A staple magazine, a steel channel 9 mm wide outside, has to hang on a tool's main pin, which runs in 4 mm holes above the channel and serves as datum (x rearward, z up, mm). The channel's underside is at z -12.4, its edges at z -7.4 and its rear end at x 18, with two locating bumps 2.5 across and 0.4 high below it at x -8 and 10. On its edges slides a cover 8.6 wide and 0.6 thick that must not lift, and whose spring latch has ears 11.4 wide and 4 long that must snap down to z -1 at x 22.5 to 26.5 and hold 4.5 N rearward. The arm's walls, 12 apart, swing on either side; oil and dust are present, and 60,000 are made a year.

The pin lies 7.4 mm above the magazine's edges, so something must reach up from the channel to it. A U of 1.2 mm sheet does this: it hugs the 9 mm channel, comes to 11.4 mm outside and leaves the arm's walls 0.3 mm a side.

Loads are small, so DC01 from a progressive die is enough. Two 2.55 mm holes drop over the bumps and place the saddle while it is spot welded, before plating.

Each wall has a 4 mm pivot hole. Behind it a notch 5.2 mm long takes the latch's ear, and the 1.3 mm high lip at its rear holds the spring's push. A ramp behind the lip lifts the ears as the cover slides in. At the front, one wall folds over the cover with 0.3 mm of clearance and keeps it down.

The model, in CadQuery:

```python
"""Saddle."""

import cadquery as cq

CHEEK_TOP = 4
PIVOT_D = 4
MAG_T = 0.8
MAG_W = 9
MAG_FLOOR = -11.6
MAG_TOP = -7.4
SADDLE_T, SADDLE_FRONT, HEEL_X, NOTCH = 1.2, -13, 15, (21.3, 26.5, -1)
SADDLE_Z = MAG_FLOOR - MAG_T - SADDLE_T
PIPS = (-8, 10)
PIP_D = 2.5
SADDLE_SIDE = [(SADDLE_FRONT, SADDLE_Z), (HEEL_X, SADDLE_Z), (HEEL_X, -11.2, 1), (17.5, -8, 1), (17.5, -4.4, 1), (30, -4.4, 0.6),
               (30, -3.4, 0.6), (27.5, 0.3, 0.6), (NOTCH[1], 0.3, 0.5), (NOTCH[1], NOTCH[2]), (NOTCH[0], NOTCH[2]), (NOTCH[0], 3.6, 0.6),
               (-4, 3.6, 3), (-4, -7.2, 0.6), (SADDLE_FRONT, -7.2)]
COVER_T = 0.6
COVER_REAR = 30.2


def mirrored(points):
    return points + [(-x, *rest) for x, *rest in reversed(points)]


def prism(workplane, points, length):
    """Extrudes a polygon; a third number rounds that corner."""
    body = workplane.polyline([p[:2] for p in points]).close().extrude(length)
    for x, y, radius in (p for p in points if len(p) == 3):
        middle = workplane.plane.toWorldCoords((x, y, length / 2))
        body = body.edges(cq.selectors.NearestToPointSelector(middle.toTuple())).fillet(radius)
    return body


wall, roof = (MAG_W + SADDLE_T) / 2, MAG_TOP + COVER_T + 0.3 + SADDLE_T / 2
inside, outside = wall - SADDLE_T / 2, wall + SADDLE_T / 2
inner_r, outer_r = SADDLE_T / 2, SADDLE_T * 1.5
front = cq.Workplane("YZ", origin=(SADDLE_FRONT, 0, 0))

channel = prism(
    front,
    mirrored([(inside, SADDLE_Z + SADDLE_T, inner_r), (inside, CHEEK_TOP),
              (outside, CHEEK_TOP), (outside, SADDLE_Z, outer_r)]),
    COVER_REAR - SADDLE_FRONT,
)
side = prism(cq.Workplane("XZ", origin=(0, MAG_W, 0)), SADDLE_SIDE, 2 * MAG_W)

# holds the staple cover down
lip = prism(
    front,
    [(outside, MAG_TOP), (outside, roof + SADDLE_T / 2, outer_r), (-1, roof + SADDLE_T / 2),
     (-1, roof - SADDLE_T / 2), (inside, roof - SADDLE_T / 2, inner_r), (inside, MAG_TOP)],
    6,
)

pivot = cq.Workplane("XZ", origin=(0, 20, 0)).circle(PIVOT_D / 2).extrude(40)
pips = (
    cq.Workplane("XY", origin=(0, 0, SADDLE_Z))
    .pushPoints([(x, 0) for x in PIPS])
    .circle(PIP_D / 2 + 0.025)
    .extrude(SADDLE_T)
)

result = channel.intersect(side).union(lip).cut(pivot).cut(pips)
```
